A brake's slip clutch is set by squeezing disc springs of 46.5 x 30.5 mm along a 30 mm steel shaft, and this part does the squeezing: it must be adjustable to a few hundredths of a millimetre, hold 306 N, and then stay where it is at up to 3,000 rpm. The springs are set by running them flat and backing off 0.3 mm. An encoder part, fitted later, leaves at least 3 mm above the springs; the tool comes from that end, along the shaft. A keyed plate keeps the clutch's torque away. Yearly need: 3,000, three to an arm.

Fine adjustment in 3 mm of height points to a thin ring nut with a very fine thread. With M30 x 0.5, backing off 0.3 mm takes 216° of turn, so a few degrees more or less hardly matter.

The nut is 2.5 mm thick, which leaves at least 0.5 mm below the encoder part and gives five turns of thread. The 306 N shear them with only about 3 MPa. No torque arrives from the clutch, so thread locker is enough to hold the setting.

The outside is 41 mm, so the nut covers the inner edge of the springs, where they push. Four holes of 2.5 mm take a pin driver from above; they sit midway in the ring, with 1.5 mm of steel on either side.

It is turned and threaded from C45 steel tube, drilled, and blackened against rust.

The part in FreeCAD (millimetres):

```python
"""Arm clutch nut."""

import math
import FreeCAD as App
import Part
from FreeCAD import Vector

seat_r = 15
NUT_T = 2.5
NUT_W = 5.5
NUT_PIN = 2.5


def polar(r, degrees, z=0):
    return Vector(r * math.cos(math.radians(degrees)), r * math.sin(math.radians(degrees)), z)


def spaced(count, first=0):
    return [first + k * 360 / count for k in range(count)]


def clutch_nut_holes():
    """For a pin driver."""
    return [Part.makeCylinder(NUT_PIN / 2, NUT_T + 2, polar(seat_r + NUT_W / 2, angle, -1)) for angle in spaced(4, 45)]


piece = Part.makeCylinder(seat_r + NUT_W, NUT_T)
rims = [e for e in piece.Edges if isinstance(e.Curve, Part.Circle)]
piece = piece.makeChamfer(0.3, rims)
piece = piece.cut(Part.makeCylinder(seat_r, NUT_T + 2, Vector(0, 0, -1)))
holes = clutch_nut_holes()
piece = piece.cut(holes)

result = piece
Part.show(result)
```
